The last segment of a prosthetic thumb carries a soft pad and bends as the thumb flexes. Its datum is the joint's 3 mm pin, with x toward the tip and z toward the nail. The pin stands in a metal tongue 3 mm thick and 6 mm high. Two flanged bronze bushes for it, 4.5 mm outside and 2.4 mm long over all, with 5.6 mm flanges 0.3 mm thick, are to be seated here, each under a glued cap 5.6 mm across. A link 1.2 mm thick, from 1.8 to 3 mm to the right of the middle plane as one looks on the nail with the tip up, drives the segment by a 2 mm pin at (−3.7, 4.8). The segment swings 25° each way from a bend of 22° against the segment behind. The shell behind leaves a round recess of 12.6 mm diameter and 11.6 mm width for the knuckle. The pad's flat back runs from (11.3, −4.7) to (31.3, 3.9), with a key 5 mm long and 3 mm wide at x 14.3 to 19.3, which reaches up to z −0.1. The tip should reach about 30 mm. The pad takes 15 N. Ten a year.

With 15 N at about 22 mm from the pin, the moment is 330 N mm. The link acts on a 6 mm arm, so it pushes with about 55 N, rising to about 60 N at the ends of the swing. PA12 should take that on reamed pin seats, which allows skin, knuckle and fork to be one printed piece.

The knuckle is a ribbed barrel, 12 mm across and 11 mm wide, that rolls in its recess with 0.3 mm of gap. A slot 3.6 mm wide takes the tongue, opened out into a fan for the swing. A second slot beside it takes the link.

Printed holes aren't round or true enough for pivots, so both are reamed in a jig, with 4.5 and 2 mm reamers. Reamed nylon closes by about 0.02 mm, which leaves 4.48 mm for the bushes and 1.98 mm for the link pin, each a press fit. The program draws the holes as they are printed, at 4.2 and 1.7 mm, which leaves each reamer 0.3 mm to cut; holes printed at the finished sizes could leave it nothing, and so stay out of round. Wider counterbores sink the bush flanges and take the caps.

The pad gets a sloping flat and a pocket for its key. The nail's outline and side lines are engraved 0.4 mm deep, and the part is painted.

CAD program (CadQuery, mm):

```python
"""Thumb end. The end segment, with the nail's outline, side lines, a ring mark and the ribbed knuckle that rolls in the shell; both its holes are reamed in a jig. Modelled in the frame of the segment behind: the joint's pin is at x -32, z -2, X points away from the tip, the end is bent down by 22 degrees, and the link lies on +Y."""

import math
import cadquery as cq

REAM = 0.3  # left in a printed hole for its reamer
BOND = 0.05  # bond line on a face
PRINT_FIT = 0.15  # all round what is bonded into a printed seat
LINK_PIN_D = 2
BUSH_D = 4.5
BUSH_L = 2.4
BUSH_FLANGE_D = 5.6
BUSH_FLANGE_T = 0.3
END_BEND = 22
END_JOINT = (-32, -2)
THUMB_LINK_TIP = (-30.4, 3.8)
CARRIER_SLOT = 1.7
LINK_GAP = 3.1
THUMB_KNUCKLE = (12, 5.5)
END_ROWS = ((-31, 1.1, 1.8, 4, 2), (-30, 3.2, -0.5, 5.2, 2), (-27, 5.4, -4.2, 5.7, 2.1), (-20, 7.4, -7.5, 5, 2.2), (-11, 8.2, -9, 4.6, 2.3), (-2, 8.4, -9, 6.2, 2.5), (7, 7.6, -6, 7.8, 2.5))
GROOVE_W, GROOVE_DEPTH = 0.6, 0.4


def blend(rows, t):
    """The row at t (0 to 1) on curves that pass through the given rows and never overshoot them."""
    steps = [math.hypot(b[0] - a[0], max(abs(v - u) for u, v in zip(a[1:5], b[1:5])) / 2) for a, b in zip(rows, rows[1:])]
    rates = [[(v - u) / h for u, v in zip(a, b)] for a, b, h in zip(rows, rows[1:], steps)]
    slopes = [rates[0], *([2 * p * q / (p + q) if p * q > 0 else 0 for p, q in zip(a, b)] for a, b in zip(rates, rates[1:])), rates[-1]]
    s, k = t * sum(steps), 0
    while k < len(steps) - 1 and s > steps[k]:
        s, k = s - steps[k], k + 1
    f, h = s / steps[k], steps[k]
    return [(1 + 2 * f) * (1 - f) ** 2 * a + f * (1 - f) ** 2 * h * p + f * f * (3 - 2 * f) * b + f * f * (f - 1) * h * q
            for a, b, p, q in zip(rows[k], rows[k + 1], slopes[k], slopes[k + 1])]


def ring(row, count):
    """Evenly spaced points round one section. A row is x, half width, bottom, middle, top and fullness (2: an ellipse)."""
    x, half, low, middle, top, n = row
    fine = []
    for k in range(240):
        t = math.pi / 2 * (k - 60) / 60
        c, s = math.cos(t), math.sin(t)
        r = (abs(c) ** n + abs(s) ** n) ** (-1 / n)
        fine.append((half * r * c, middle + (top - middle if s > 0 else middle - low) * r * s))
    fine.append(fine[0])
    run = [0]
    for a, b in zip(fine, fine[1:]):
        run.append(run[-1] + math.dist(a, b))
    points = []
    for k in range(count):
        s = run[-1] * k / count
        i = sum(length <= s for length in run) - 1
        f = (s - run[i]) / (run[i + 1] - run[i])
        points.append(cq.Vector(x, *(a + (b - a) * f for a, b in zip(fine[i], fine[i + 1]))))
    return points


def even(rows):
    """Full rows for a body that is the same to both sides, from (x, half width, bottom, top, fullness)."""
    return [(x, half, low, (low + top) / 2, top, n) for x, half, low, top, n in rows]


def net(rows, inset=0.0, count=24, steps=14):
    """Rings of points on a body, lying inset under its skin."""
    rings = [ring(blend(rows, k / (steps - 1)), count) for k in range(steps)]
    out = []
    for k, points in enumerate(rings):
        before, after, moved = rings[max(k - 1, 0)], rings[min(k + 1, steps - 1)], []
        for i, p in enumerate(points):
            way = points[(i + 1) % count] - points[i - 1]
            across, along = cq.Vector(0, way.z, -way.y).normalized(), after[i] - before[i]
            depth = inset * min(math.hypot(1, along.dot(across) / along.x), 1.8)
            moved.append(p - across * depth)
        out.append(moved)
    return out


def body(rows, inset=0.0, count=24, steps=14):
    """The smooth solid along X through the rows."""
    return cq.Solid.makeLoft([
        cq.Wire.assembleEdges([cq.Edge.makeSpline(points, periodic=True, parameters=list(range(count + 1)))])
        for points in net(rows, inset, count, steps)
    ])


def outline(work, points):
    """A polygon with rounded corners, from (x, y, corner radius)."""
    corners = []
    for k, (*p, r) in enumerate(points):
        here = cq.Vector(*p)
        if not r:
            corners.append([here])
            continue
        back, on = (cq.Vector(*points[j % len(points)][:2]) - here for j in (k - 1, k + 1))
        half = back.getAngle(on) / 2
        cut = min(r / math.tan(half), 0.48 * back.Length, 0.48 * on.Length)
        back, on = back.normalized(), on.normalized()
        inward = (back + on).normalized() * (cut * (1 - math.sin(half)) / math.cos(half))
        corners.append([here + back * cut, here + inward, here + on * cut])
    work = work.moveTo(corners[0][0].x, corners[0][0].y)
    for k, corner in enumerate(corners):
        if k:
            work = work.lineTo(corner[0].x, corner[0].y)
        if len(corner) == 3:
            work = work.threePointArc(corner[1].toTuple()[:2], corner[2].toTuple()[:2])
    return work.close()


def belt(work, circles):
    """The outline that a belt takes round circles (x, y, r), anticlockwise."""
    normals = []
    for a, b in zip(circles, circles[1:] + circles[:1]):
        u, v = b[0] - a[0], b[1] - a[1]
        normals.append(math.atan2(v, u) - math.acos((a[2] - b[2]) / math.hypot(u, v)))

    def point(c, angle):
        return c[0] + c[2] * math.cos(angle), c[1] + c[2] * math.sin(angle)

    work = work.moveTo(*point(circles[0], normals[-1]))
    for k, c in enumerate(circles):
        if k:
            work = work.lineTo(*point(c, normals[k - 1]))
        if c[2]:
            sweep = (normals[k] - normals[k - 1]) % math.tau
            work = work.threePointArc(point(c, normals[k - 1] + sweep / 2), point(c, normals[k]))
    if not circles[-1][2]:
        return work.close()
    return work.lineTo(*point(circles[0], normals[-1])).close()


def beside(line, gap):
    """The line that runs gap to the right of the given one."""
    normals = [cq.Vector(b[1] - a[1], a[0] - b[0]).normalized() for a, b in zip(line, line[1:])]
    out = []
    for k, p in enumerate(line):
        near = normals[max(k - 1, 0):k + 1]
        move = (near[0] + near[-1]) * (gap / (1 + near[0].dot(near[-1])))
        out.append((p[0] + move.x, p[1] + move.y))
    return out


def ribbon(work, line, width, r=20):
    """A band along a line."""
    sides = [beside(line, way * width / 2) for way in (1, -1)]
    return outline(work, [(*p, 0 if k in (0, len(line) - 1) else r) for side in (sides[0], sides[1][::-1]) for k, p in enumerate(side)])


def xz(y=0):
    """The (x, z) plane at y; it extrudes towards -Y."""
    return cq.Workplane("XZ", origin=(0, y, 0))


BUSH_SUNK = BUSH_L - BUSH_FLANGE_T

THUMB_END = cq.Location((END_JOINT[0], 0, 0), (0, 1, 0), -END_BEND)  # the bent frame of skin and pad, with its origin 2 over the pin
THUMB_PAD = ((-12, -12), (-12, -6.6), (-32, 2), (-32, -12))
THUMB_PAD_KEY = (-20, -15, 1.5, -5.5, -2)
END_FORK = (-4.5, 5.5)  # the link pin's ends
END_SEATS = (BUSH_D - REAM, LINK_PIN_D - REAM)  # for the bushes and the link pin, as printed; 4.5 and 2 reamers finish them
END_MARK = (-2.8, 4, 2)  # x, z, diameter
END_SHOULDER = CARRIER_SLOT + BUSH_SUNK  # under the bushes' flanges
KNUCKLE_GROOVES = (-2.7, -0.9, 0.9, 2.7)

rows = even(END_ROWS)
nail = [(-15, -3.2, 3), (-23, -5.3, 6), (-29.5, -2.6, 2), (-29.5, 2.6, 2), (-23, 5.3, 6), (-15, 3.2, 3)]
x, z = END_JOINT

nail_plane = cq.Workplane("XY", origin=(0, 0, 1.5))
nail_outer = outline(nail_plane, nail).offset2D(GROOVE_W / 2).extrude(7.5)
nail_inner = outline(cq.Workplane("XY", origin=(0, 0, 1.5)), nail).offset2D(-GROOVE_W / 2).extrude(7.5)
lines = (
    nail_outer.cut(nail_inner),
    ribbon(xz(), [(-23, 0.2), (-16, 1.3), (-3, 2.2)], 0.5).extrude(10, both=True),
    ribbon(xz(), [(-21, -1), (-15.5, -3), (-9, -3.3), (-5, -2)], 0.5).extrude(10, both=True),
    xz().moveTo(*END_MARK[:2]).circle(END_MARK[2] / 2).circle(END_MARK[2] / 4).extrude(10, both=True),
)
skin = cq.Workplane(obj=body(rows))
core = cq.Workplane(obj=body(rows, GROOVE_DEPTH))
for line in lines:
    skin = skin.cut(line.cut(core))

x0, x1, half, z0, z1 = THUMB_PAD_KEY
pad_key = cq.Workplane("XY", origin=((x0 + x1) / 2, 0, z0)).box(
    x1 - x0 + 2 * BOND, 2 * (half + BOND), z1 - z0 + BOND, centered=(True, True, False)
)
skin = skin.cut(xz().polyline(THUMB_PAD).close().extrude(10, both=True)).cut(pad_key)

part = cq.Workplane(obj=skin.val().moved(THUMB_END))
part = part.cut(
    xz()
    .polyline([(x - 4.2, -14), (x - 3, -2), (x + 2, 6), (x + 2, 12), (x + 15, 12), (x + 15, -14)])
    .close()
    .extrude(10, both=True)
)

r, end, lead = THUMB_KNUCKLE[0] / 2, THUMB_KNUCKLE[1], 1.4
grooves = [point for y in KNUCKLE_GROOVES for point in ((r, y - GROOVE_W / 2), (r - GROOVE_DEPTH, y), (r, y + GROOVE_W / 2))]
knuckle = (
    cq.Workplane("XY", origin=(x, 0, z))
    .polyline([(0, -end), (r - lead, -end), (r, -end + lead), *grooves, (r, end - lead), (r - lead, end), (0, end)])
    .close()
    .revolve(360, (0, 0), (0, 1))
)
fork = belt(xz(END_FORK[1]), ((x, z, 4), (*THUMB_LINK_TIP, 2.3), (x - 3, 3, 1))).extrude(END_FORK[1] - END_FORK[0])
part = part.union(knuckle).union(fork)

swing = [math.radians(angle) for angle in (-27, 41)]
tongue = belt(xz(), ((x, z, 3.3), *((x + 12 * math.cos(a), z + 12 * math.sin(a), 3.3) for a in swing)))
link = belt(xz(LINK_GAP + 0.2), ((*THUMB_LINK_TIP, 2.4), (x + 2.6, z + 2.3, 0), (x + 9, z - 3, 0), (x + 9, z + 8, 0)))
part = part.cut(tongue.extrude(CARRIER_SLOT + 0.1, both=True)).cut(link.extrude(LINK_GAP - CARRIER_SLOT + 0.4))

part = part.cut(
    xz()
    .moveTo(*END_JOINT).circle(END_SEATS[0] / 2)
    .moveTo(*THUMB_LINK_TIP).circle(END_SEATS[1] / 2)
    .extrude(10, both=True)
)
for y in (10, -END_SHOULDER):
    part = part.cut(xz(y).moveTo(x, z).circle(BUSH_FLANGE_D / 2 + PRINT_FIT).extrude(10 - END_SHOULDER))

result = part
```
